A 16 L polyethylene spray tank drains through the flat bottom of its sump, 44 mm across and 2.5 mm thick, with a 30 mm hole. It needs a threaded outlet that is joined for good and never leaks, though the pressure is only 0.03 bar. A cap with an M36 x 2 thread screws on from below and presses a flat gasket, 1.5 mm thick, against the outlet's end; the cap is 13 mm deep, threaded from 3.5 mm to its rim, and carries a strainer basket 21 mm across that reaches up into the tank. Farm chemicals stand in it, and 2,000 are made a year.

A lasting joint with a polyethylene tank means welding, and that calls for the same plastic. I turn the neck from HDPE bar: it is round throughout, can be spun against the tank to weld it, and 2,000 a year don't need a mould.

A flange 42 mm across and 2 mm thick gives the weld its area inside the 44 mm flat. Above it a 29.9 mm spigot, as long as the wall is thick, centres the neck in the hole while it spins.

The neck reaches 17 mm down. Its M36 x 2 thread is 7.8 mm long, with a 3 mm relief behind it for the tool. The last 3 mm are plain, 33 mm across, and guide the cap on straight before the threads meet.

The bore is 25 mm, so the 21 mm basket passes with 2 mm all round. That leaves a 4 mm wall at the end, wide enough for the gasket.

The part in CadQuery (millimetres):

```python
"""Outlet neck."""

import cadquery as cq

TANK_WALL = 2.5
SUMP_LAND = 44
OUTLET_D = 36
OUTLET_LENGTH = 17
OUTLET_HOLE = 30
OUTLET_BORE = 25

OUTLET_RELIEF = OUTLET_D / 2 - 1.5
OUTLET_NECK = [(OUTLET_RELIEF, -OUTLET_LENGTH), (OUTLET_RELIEF, 3 - OUTLET_LENGTH), (OUTLET_D / 2, 4.2 - OUTLET_LENGTH), (OUTLET_D / 2, -5), (OUTLET_RELIEF, -5), (OUTLET_RELIEF, -2), (SUMP_LAND / 2 - 1, -2), (SUMP_LAND / 2 - 1, 0),
               (OUTLET_HOLE / 2 - 0.05, 0), (OUTLET_HOLE / 2 - 0.05, TANK_WALL)]
points = [(OUTLET_BORE / 2, -OUTLET_LENGTH), *OUTLET_NECK, (OUTLET_BORE / 2, TANK_WALL)]

result = cq.Workplane("XZ").polyline(points).close().revolve(360, (0, 0), (0, 1))
```
